- Joins the right end of a printer's cross beam to its front-to-rear guide and drive belt.
- Datum: guide rail's middle, x outward; beam's front face, y rearward; top of the guide blocks. All in mm.
- Below: two guide blocks at y -76 and -6, each with four M5 threads, 38 apart in x and 30 in y.
- Above: the beam rests on y 0 to 40. In front of it stands a bracket 12 thick, with M6 threads in its foot at x -20 and 16, y -6.
- Belt grip, 20 wide, hangs below at x -35; M4 screws at y -53 and -29.
- A sensor flag sits on the outer edge, with M4 screws at y -48 and -34.
- Loads: 250 N belt peak; 200 N of head weight when the head is at this end.
- Room: up to x 28.5, where stop collars pass.
- 120 a year.

Guide, beam, bracket, belt and flag all meet here within a small area, so a single flat plate joins them: 72 x 145 x 10 mm, milled from 6061 flat bar and anodised.

The screws come from both faces, and these heads are sunk:

- **Guide blocks:** eight M5 holes, sunk 5.5 mm from above. Two heads lie under the beam, which must rest flat.
- **Bracket:** two M6 holes, sunk 6.5 mm from below, as the rear guide block covers them. The bracket therefore goes on before the plate is set on its blocks.

A thickness of 10 mm leaves 4.5 mm under the M5 heads and 3.5 mm under the M6 heads.

Inward the plate reaches x -45, just enough to back the whole belt grip. Outward it stops at x 27, which covers the block's screws and stays 1.5 mm inside the limit. The flag's two M4 threads go 8 mm into that edge, with 3 mm of metal above and below.

The part in CadQuery (millimetres):

```python
"""Right Y carriage."""

import cadquery as cq

SIDES = (-1, 1)
CLEARANCE = {3: 3.4, 4: 4.5, 5: 5.5, 6: 6.6, 8: 9}
COUNTERBORE = {4: 8, 5: 10, 6: 11, 8: 14}
GRID = 40
IDLER_PLANE = 11
BLOCK = {15: dict(w=47, top=24, length=62, clear=4.3, holes=(38, 30), screw=5)}  # flange block 15
Y_BEAM_X = 718
Y_BEAM_IN = Y_BEAM_X - GRID / 2
Y_IDLER_PLATE_T = 4
Y_BELT_X = Y_BEAM_IN - Y_IDLER_PLATE_T - IDLER_PLANE
CARRIAGE_T, CARRIAGE_IN, CARRIAGE_OUT, CARRIAGE_FRONT = 10, 45, 27, 105
Y_BLOCK_YS = (-76, -6)
CHEEK_X = 716
CHEEK_T = 12
CHEEK_FOOT_PITCH = 36
CLAMP_PITCH = 24
Y_CLAMP_Y = -41
Y_FLAG_PITCH = 14


def corners(w, h):
    """The four corners of a rectangle about the origin."""
    return [(i * w / 2, j * h / 2) for i in SIDES for j in SIDES]


block_holes = [(u, y + v) for y in Y_BLOCK_YS for u, v in corners(*BLOCK[15]["holes"])]
cheek_holes = [(CHEEK_X - Y_BEAM_X + s * CHEEK_FOOT_PITCH / 2, -CHEEK_T / 2) for s in SIDES]
clamp_holes = [(Y_BELT_X - Y_BEAM_X, Y_CLAMP_Y + s * CLAMP_PITCH / 2) for s in SIDES]
flag_holes = [(Y_CLAMP_Y + s * Y_FLAG_PITCH / 2, CARRIAGE_T / 2) for s in SIDES]

bottom = cq.Workplane("XY")
top = cq.Workplane("XY", origin=(0, 0, CARRIAGE_T))
outside = cq.Workplane("YZ", origin=(CARRIAGE_OUT, 0, 0))

result = (
    cq.Workplane("XY", origin=(-CARRIAGE_IN, -CARRIAGE_FRONT, 0))
    .box(CARRIAGE_IN + CARRIAGE_OUT, CARRIAGE_FRONT + GRID, CARRIAGE_T, centered=False)
    .edges("|Z")
    .fillet(4)
    # rail block screws, heads sunk in the top
    .copyWorkplane(top)
    .pushPoints(block_holes)
    .cboreHole(CLEARANCE[5], COUNTERBORE[5], 5.5)
    # cheek screws, heads sunk in the underside
    .copyWorkplane(bottom)
    .pushPoints(cheek_holes)
    .circle(CLEARANCE[6] / 2)
    .cutBlind(CARRIAGE_T)
    .copyWorkplane(bottom)
    .pushPoints(cheek_holes)
    .circle(COUNTERBORE[6] / 2)
    .cutBlind(6.5)
    # belt clamp screws
    .copyWorkplane(bottom)
    .pushPoints(clamp_holes)
    .circle(CLEARANCE[4] / 2)
    .cutBlind(CARRIAGE_T)
    # A tapped hole is drawn at its thread's major diameter.
    .copyWorkplane(outside)
    .pushPoints(flag_holes)
    .circle(4 / 2)
    .cutBlind(-8)
)
```
